- Catches a robot's motor when power fails: a pin rises into this part's path and stops it, and the motor then slips against it.
- Datum: motor axis and the friction shoulder on the rotor hub.
- The hub's seat is 30 mm across and its shoulder 41 mm. A wave spring from above presses the part onto the shoulder, so that it slips at 1.7 N m.
- The pin's head is 10 mm across, centred at radius 47 mm. It rests 0.8 mm below the shoulder and rises 3 mm.
- Four posts stand round the part; their corners reach in to radius 44.6 mm.
- The pin may strike at 3,030 rpm.
- After a power cut the motor may turn freely for a quarter turn at most before it is braked.
- 12,000 a year.

When the pin strikes, the motor slips on, but this wheel stops at once. Its own inertia makes the blow, so it must be light at the rim.

It is a flat star of C45, 1.52 mm thick, blanked in a compound die and hardened against the pin. Four teeth give the quarter turn. Each tip is at radius 44 mm, which overlaps the pin's head by 2 mm and clears the posts by 0.6 mm.

The arms taper to 3 mm at the tips, so most of the metal lies near the hub. Between the arms the outline is one 40 mm radius without notches, where a blow could start a crack. It leaves about 6 mm of metal round the 30.2 mm hole. That hole runs free on the 30 mm seat, so only the spring's friction carries torque.

The part in CadQuery (millimetres):

```python
"""Large brake wheel."""

import math
import cadquery as cq

PIN_R = 47
PIN_HEAD = 10
WHEEL_SEAT = 30
WHEEL_T = 1.52
WHEEL_TEETH = 4
STAR_ROOT_R, STAR_BLEND = 15.5, 40  # the large star wheel's arms: where their flanks meet, and the radius that joins them


def polar(r, angle):
    return r * math.cos(math.radians(angle)), r * math.sin(math.radians(angle))


def star_corners():
    """Four arms, each with a tooth that the brake pin can catch: light and tapered"""
    tip = PIN_R - PIN_HEAD / 2 + 2
    arm = [(tip, -1.5), (tip, 1.5), polar(STAR_ROOT_R, 45)]
    corners = []
    for k in range(WHEEL_TEETH):
        c, s = polar(1, 360 * k / WHEEL_TEETH)
        corners += [(x * c - y * s, x * s + y * c) for x, y in arm]
    return corners


result = (
    cq.Workplane("XY")
    .polyline(star_corners())
    .close()
    .extrude(WHEEL_T)
    # the teeth's corners
    .edges("|Z")
    .edges(">X or <X or >Y or <Y")
    .fillet(1)
    # where the arms meet
    .edges("|Z")
    .edges(cq.selectors.BoxSelector((-STAR_ROOT_R, -STAR_ROOT_R, -1), (STAR_ROOT_R, STAR_ROOT_R, WHEEL_T + 1)))
    .fillet(STAR_BLEND)
    .faces(">Z")
    .workplane(origin=(0, 0, 0))
    .hole(WHEEL_SEAT + 0.2)
)
```
